Cover the electronics on top of a racing drone's hub, and carry its camera and radio. We build 60 a year.

Zero is the hub's centre on the top plate, with the nose toward -y.

- Four M3 x 10 screws come up through the 2.5 mm plate at x ±13.3, y ±24.5.
- Boards fill x ±15.5 and y ±16.5, up to 15.5 mm high. Two tabs with 1 mm corners reach back to y 21.5 within x ±10.9. The boards get hot and need air. Wires rise at x ±25 and at y -29. Two supply wires, 3.6 mm thick, rise at x ±7, y 29, and between them a capacitor stands 4 mm high and reaches back to y 30.2.
- The camera is 14 mm wide, with an M2 thread 3.5 mm deep in each side and a 12 mm lens. It looks forward and 40 to 60 degrees up.
- A video antenna has an 8 mm neck, 10.5 mm long. Two aerial tubes are 3 mm outside and should spread apart. All three push in by hand.
- Two radio boards, 11 x 14 and 12 x 15 mm, are taped inside.

The travel case allows 70 mm above the plate. Use is outdoors in dry weather, with crashes.

Tilted sockets and inward bosses would need a costly mould with slides, so 60 a year are printed in PA12. The shell is a dome, 60 x 67 mm at its rim, with a 1.8 mm wall, which the lean thins to about 1.6 mm at the back. It leans forward over the camera and carries a fin that tops out about 54 mm above the plate.

- Four 8 mm bosses have 2.5 mm holes in which the screws form their thread. The screws enter 7.5 mm of the 8.2 mm depth.
- Two cheeks hold the camera at 50 degrees. Each is 3.5 mm thick under the screw head, so an M2 x 6 screw enters the camera by 2.5 mm.
- Antenna sockets slide freely except at two short rings, reamed 0.1 mm under size. These grip without making the whole bore tight.
- Flat pads on the flanks take the radio boards.

Air enters a mouth below the lens and leaves by the side windows and two slots in the top. The edges of mouth, windows and camera eyes are rounded.

CAD program (build123d, mm):

```python
"""Canopy."""

import math
from build123d import *

M3_CORE = 2.5
LEAD_IN = 0.3
PUSH_FIT = 0.1  # interference at the reamed rings that grip the antennas, twice their 0.05 tolerance
SLIDE_PLAY = 0.4  # of printed bores
CANOPY_SCREW_X, CANOPY_SCREW_Y = 13.3, 24.5
DOME_X, DOME_Y, DOME_H, DOME_LEAN = 30, 33.6, 37, 0.24
CANOPY_WALL = 1.8
FIN_ROWS = [  # leading edge (y, z), trailing edge (y, z), thickness
    ((-19, 33), (21, 21), 27), ((-15.5, 36), (18.6, 25.5), 23), ((-12.3, 37.7), (17, 28.6), 17.5), ((-9.8, 39.2), (16.4, 31), 12),
    ((-6.5, 41.6), (16.3, 33.8), 8.2), ((-2.5, 44.8), (17.2, 37.2), 6.5), ((3, 48.8), (19.6, 41.2), 5.4), ((10, 52.1), (22.8, 45.4), 4.5),
    ((17, 53.5), (25.8, 48.7), 3.6), ((23.5, 53.5), (27.8, 51), 2.8), ((26.8, 53), (28, 52.2), 1.2)]
SIDE_WINDOW_Y, SIDE_WINDOW_Z, SIDE_WINDOW_L, SIDE_WINDOW_H, SIDE_WINDOW_R = -0.8, 12.7, 24.5, 13.4, 6
ARCH_L, ARCH_H = 35, 4
MOUTH_Z, MOUTH_W, MOUTH_H = 8.4, 18.4, 7
VENT_X, VENT_Y, VENT_W, VENT_L = 13, -1, 1.6, 4
LENS_BOSS_D, LENS_BOSS_END, EYE_D, EYE_FLOOR_X = 15, 10.2, 6, 10.5
EYE_BLEND_R, MOUTH_BLEND_R, WINDOW_BLEND_R = 1.2, 1, 0.6
CANOPY_BOSS_D, CANOPY_BOSS_H, CANOPY_PILOT_H = 8, 10, 8.2
BOSS_FLOOR, BOSS_WALL, COAX_HOLE_D, LENS_PLAY, M2_CLEAR = 1.2, 1.5, 4, 0.6, 2.4
GRIP_RINGS, GRIP_LAND, GRIP_RAMP = (2.2, 4.6), 0.6, 0.6  # in each antenna socket, from its floor
CAMERA_Y, CAMERA_Z, CAMERA_TILT = -21, 24.6, 50
LENS_D = 12
CAMERA_W = 14
RADIO_AT = (16, -1, 24.3)
RADIO_TILT = 45
TRANSMITTER_SIZE = (12, 15)
AERIAL_AT, AERIAL_TILT = (0, 16.9, 19.4), 45
AERIAL_NECK_D = 8
AERIAL_NECK_L = 10.5
WHIP_AT, WHIP_SWEEP, WHIP_RISE = (10.8, 15.2, 19.1), 38, 27
WHIP_D = 3
WHIP_BORE = 2
WHIP_GRIP = 6.5
WHIP_BOSS_D = 5.2
DOWN = (0, 0, -1)
BOTTOM = (Align.CENTER, Align.CENTER, Align.MIN)
TOP = (Align.CENTER, Align.CENTER, Align.MAX)


def on_arm(angle, u, v=0):
    """x and y of a point u out from the centre at that angle, and v across."""
    c, s = math.cos(math.radians(angle)), math.sin(math.radians(angle))
    return u * c - v * s, u * s + v * c


def corners(x, y):
    return [(x, y), (-x, y), (-x, -y), (x, -y)]


CANOPY_HOLES = corners(CANOPY_SCREW_X, CANOPY_SCREW_Y)


def heading(sweep, rise):
    return Vector(*on_arm(sweep, math.cos(math.radians(rise))), math.sin(math.radians(rise)))


CAMERA_PLANE = Plane((0, CAMERA_Y, CAMERA_Z), x_dir=(1, 0, 0), z_dir=heading(-90, CAMERA_TILT))
AERIAL_PLANE = Plane(AERIAL_AT, x_dir=(1, 0, 0), z_dir=heading(90, AERIAL_TILT))
WHIP_PLANES = [Plane((side * WHIP_AT[0], *WHIP_AT[1:]), z_dir=heading(90 - side * (90 - WHIP_SWEEP), WHIP_RISE)) for side in (1, -1)]
RADIO_PLANES = [Plane((side * RADIO_AT[0], *RADIO_AT[1:]), x_dir=(0, 1, 0), z_dir=-heading(90 - side * 90, RADIO_TILT)) for side in (1, -1)]


def dome(wall):
    """The canopy's dome, less a wall all round. It starts below the rim, and the fin covers its crown."""
    with BuildPart(mode=Mode.PRIVATE) as body:
        for latitude in range(-6, 85, 10):
            z, size = (DOME_H - wall) * math.sin(math.radians(latitude)), math.cos(math.radians(latitude))
            with BuildSketch(Plane((0, -DOME_LEAN * z, z))):
                Ellipse((DOME_Y - wall) * size, (DOME_X - wall) * size, rotation=90)
        loft()
    return body.part


def fin():
    with BuildPart(mode=Mode.PRIVATE) as body:
        for leading, trailing, thickness in FIN_ROWS:
            front, back = Vector(0, *leading), Vector(0, *trailing)
            with BuildSketch(Plane((front + back) / 2, x_dir=back - front, z_dir=Vector(1, 0, 0).cross(back - front))):
                Ellipse((back - front).length / 2, thickness / 2)
        loft()
    return body.part


def canopy_room():
    """The hollow under the dome, less the bosses and pads that stand into it"""
    with BuildPart(mode=Mode.PRIVATE) as room:
        add(dome(CANOPY_WALL))
        with Locations(*CANOPY_HOLES):
            Cylinder(CANOPY_BOSS_D / 2, 2 * CANOPY_BOSS_H, mode=Mode.SUBTRACT)
        for side in (1, -1):  # cheeks that hold the camera, chamfered so that it can spring them apart
            cheek, radius = Plane((side * CAMERA_W / 2, CAMERA_Y, CAMERA_Z), z_dir=(side, 0, 0)), EYE_D / 2 + BOSS_WALL
            with Locations(cheek):
                Cone(radius - 3 * LEAD_IN, radius, LEAD_IN, align=BOTTOM, mode=Mode.SUBTRACT)
            with Locations(cheek.offset(LEAD_IN)):
                Cylinder(radius, DOME_X, align=BOTTOM, mode=Mode.SUBTRACT)
        with Locations(*RADIO_PLANES):
            Box(TRANSMITTER_SIZE[1] - 2, TRANSMITTER_SIZE[0] - 3, 6, align=TOP, mode=Mode.SUBTRACT)
        with Locations(AERIAL_PLANE.offset(-BOSS_FLOOR)):
            Cylinder(AERIAL_NECK_D / 2 + BOSS_WALL, AERIAL_NECK_L, align=BOTTOM, mode=Mode.SUBTRACT)
    return room.part


def antenna_socket(d, depth, coax_d):
    """What is cut away for an antenna: a sliding bore, narrowed by two ramped rings, and a hole through its floor"""
    wide, tight, land = (d + SLIDE_PLAY) / 2, (d - PUSH_FIT) / 2, GRIP_LAND / 2
    ring = [(wide, -land - GRIP_RAMP), (tight, -land), (tight, land), (wide, land + GRIP_RAMP)]
    with BuildPart(mode=Mode.PRIVATE) as bore:
        with BuildSketch(Plane.XZ):
            Polygon((0, -2), (coax_d / 2, -2), (coax_d / 2, 0), (wide, 0), *[(r, at + z) for at in GRIP_RINGS for r, z in ring],
                    (wide, depth), (0, depth), align=None)
        revolve(axis=Axis.Z)
    return bore.part


with BuildPart() as canopy:
    add(dome(0))
    add(fin())
    with BuildSketch(Plane(CAMERA_PLANE.origin, x_dir=CAMERA_PLANE.y_dir, z_dir=(1, 0, 0))):  # flared rim round the lens
        with BuildLine():
            rim = LENS_BOSS_D / 2
            Polyline((rim + 2.8, LENS_BOSS_END - 5), (0, LENS_BOSS_END - 5), (0, LENS_BOSS_END), (rim - 0.6, LENS_BOSS_END))
            RadiusArc((rim - 0.6, LENS_BOSS_END), (rim + 0.2, LENS_BOSS_END - 0.7), 0.8)
            RadiusArc((rim + 0.2, LENS_BOSS_END - 0.7), (rim + 2.8, LENS_BOSS_END - 5), -6)
        make_face()
    revolve(axis=Axis(CAMERA_PLANE.origin, CAMERA_PLANE.z_dir))
    add(canopy_room(), mode=Mode.SUBTRACT)
    split(bisect_by=Plane.XY)
    for way in WHIP_PLANES:  # sockets for the antenna tubes, with a way through for the coax
        with Locations(way.offset(-BOSS_FLOOR)):
            Cone(WHIP_BOSS_D / 2 + BOSS_WALL, WHIP_BOSS_D / 2, WHIP_GRIP + BOSS_FLOOR, align=BOTTOM)
        add(way.location * antenna_socket(WHIP_D, WHIP_GRIP, WHIP_BORE), mode=Mode.SUBTRACT)
    add(AERIAL_PLANE.location * antenna_socket(AERIAL_NECK_D, AERIAL_NECK_L, COAX_HOLE_D), mode=Mode.SUBTRACT)
    with Locations(CAMERA_PLANE):
        Cylinder((LENS_D + LENS_PLAY) / 2, 2 * LENS_BOSS_END, align=BOTTOM, mode=Mode.SUBTRACT)
    for side in (1, -1):  # eyes for the camera's screws
        with Locations(Plane((side * DOME_X, CAMERA_Y, CAMERA_Z), z_dir=(side, 0, 0))):
            CounterBoreHole(M2_CLEAR / 2, EYE_D / 2, DOME_X - EYE_FLOOR_X, depth=DOME_X)
    with BuildSketch(Plane.YZ):
        with Locations((SIDE_WINDOW_Y, SIDE_WINDOW_Z)):
            RectangleRounded(SIDE_WINDOW_L, SIDE_WINDOW_H, SIDE_WINDOW_R)
        RectangleRounded(ARCH_L, 2 * ARCH_H, ARCH_H - 0.2)
    extrude(amount=2 * DOME_X, both=True, mode=Mode.SUBTRACT)
    with BuildSketch(Plane.XZ.offset(CANOPY_SCREW_Y + CANOPY_BOSS_D / 2 - 2)):
        with Locations((0, MOUTH_Z)):
            SlotOverall(MOUTH_W, MOUTH_H)
    extrude(amount=DOME_Y, mode=Mode.SUBTRACT)
    with BuildSketch(Plane.XY.offset(RADIO_AT[2] + 3)):
        with Locations((VENT_X, VENT_Y), (-VENT_X, VENT_Y)):
            SlotOverall(VENT_L, VENT_W, rotation=90)
    extrude(amount=DOME_H, mode=Mode.SUBTRACT)
    blends = [((0, -DOME_Y, MOUTH_Z), MOUTH_BLEND_R)]
    for side in (1, -1):
        blends += [((side * DOME_X / 2, CAMERA_Y, CAMERA_Z), EYE_BLEND_R), ((side * DOME_X, SIDE_WINDOW_Y, SIDE_WINDOW_Z), WINDOW_BLEND_R)]
    for near, radius in blends:  # mouth, eyes and windows are rounded into the skin
        openings = canopy.faces().sort_by(SortBy.AREA)[-1].inner_wires()
        fillet(min(openings, key=lambda rim: (rim.bounding_box().center() - near).length).edges(), radius)
    with Locations(*[Plane((x, y, 0), z_dir=DOWN) for x, y in CANOPY_HOLES]):  # the screws form their own threads
        CounterSinkHole(M3_CORE / 2, M3_CORE / 2 + LEAD_IN, depth=CANOPY_PILOT_H, counter_sink_angle=90)

result = canopy.part
```
